Four of these hold the 0.2 kg diffuser of a ceiling light inside its sheet steel pan, and let it be twisted on and off by hand with up to 2 N m. Taking the pan's inner top face as datum, which is flat between radii of 85 and 102 mm, the diffuser's rim starts 7.2 mm down, with its 2 mm wall ending at a radius of 104.5 mm, and hangs from slots in that wall whose upper edge is 10.2 mm down and which are 1.3 mm high and 12.4 mm wide; the pan's side wall is at 105.2 mm, and no fixing may show on the pan's outside. The fan is made 30,000 times a year, so 120,000 are needed, for dry rooms.

Bent strip suits this quantity: 1 mm DC01 steel from a progressive die, spot-welded into the pan so that no screw or rivet shows outside, and nickel-plated with it. The welds do mark the pan's top, which faces the ceiling; a broad, flat electrode on that side keeps the marks shallow.

The strip is 12 mm wide and 1 mm thick, which leaves 0.4 and 0.3 mm of play in the slot. It has three legs. The foot lies on the pan's flat from a radius of 86 mm. The upright drops at 98 to 99 mm, 3.5 mm inside the diffuser's wall. The tip then turns outward with its upper face 10.2 mm down, where the slot's edge rests on it.

The tip ends at 104.6 mm, so it passes through the full wall and still clears the pan by 0.6 mm in the middle and 0.5 mm at the corners of its straight end. Its corners are rounded to enter the slot easily.

A twist of 2 N m puts about 2 / 0.104 / 4 = 5 N sideways on each catch, which the 12 mm width takes easily.

The part in FreeCAD (millimetres):

```python
"""Catch."""

import math

import FreeCAD as App
import Part
from FreeCAD import Vector

PAN_TOP = 82
SHEET = 0.8
DIFFUSER_H = 74
HOOK_H = 3
CATCH_W = 12
CATCH_T = 1
CATCH_HEEL = 86
CATCH_LEG = 98
CATCH_TIP = 104.6
CATCH_DROP = PAN_TOP - SHEET - DIFFUSER_H + HOOK_H


def point(x, z):
    return Vector(x, -CATCH_W / 2, z)


def line(a, b):
    return Part.LineSegment(point(*a), point(*b)).toShape()


def bend(a, centre, radius, direction, b):
    """Quarter arc from a to b, its middle at 45 degrees towards direction."""
    d = radius * math.sqrt(0.5)
    middle = point(centre[0] + direction[0] * d, centre[1] + direction[1] * d)
    return Part.Arc(point(*a), middle, point(*b)).toShape()


t = CATCH_T
upper = (CATCH_LEG - t, -2 * t)  # centre of the upper bend
lower = (CATCH_LEG + 2 * t, -CATCH_DROP + t)  # centre of the lower bend

profile = Part.Wire([
    line((CATCH_HEEL, 0), (CATCH_HEEL, -t)),
    line((CATCH_HEEL, -t), (CATCH_LEG - t, -t)),
    bend((CATCH_LEG - t, -t), upper, t, (1, 1), (CATCH_LEG, -2 * t)),
    line((CATCH_LEG, -2 * t), (CATCH_LEG, -CATCH_DROP + t)),
    bend((CATCH_LEG, -CATCH_DROP + t), lower, 2 * t, (-1, -1),
         (CATCH_LEG + 2 * t, -CATCH_DROP - t)),
    line((CATCH_LEG + 2 * t, -CATCH_DROP - t), (CATCH_TIP, -CATCH_DROP - t)),
    line((CATCH_TIP, -CATCH_DROP - t), (CATCH_TIP, -CATCH_DROP)),
    line((CATCH_TIP, -CATCH_DROP), (CATCH_LEG + 2 * t, -CATCH_DROP)),
    bend((CATCH_LEG + 2 * t, -CATCH_DROP), lower, t, (-1, -1),
         (CATCH_LEG + t, -CATCH_DROP + t)),
    line((CATCH_LEG + t, -CATCH_DROP + t), (CATCH_LEG + t, -2 * t)),
    bend((CATCH_LEG + t, -2 * t), upper, 2 * t, (1, 1), (CATCH_LEG - t, 0)),
    line((CATCH_LEG - t, 0), (CATCH_HEEL, 0)),
])
catch = Part.Face(profile).extrude(Vector(0, CATCH_W, 0))

# upright edges at the tip
tip_edges = [
    e for e in catch.Edges
    if e.BoundBox.XMin > CATCH_TIP - 0.01 and e.BoundBox.ZLength > t / 2
]
catch = catch.makeFillet(t, tip_edges)

result = catch
Part.show(result)
```
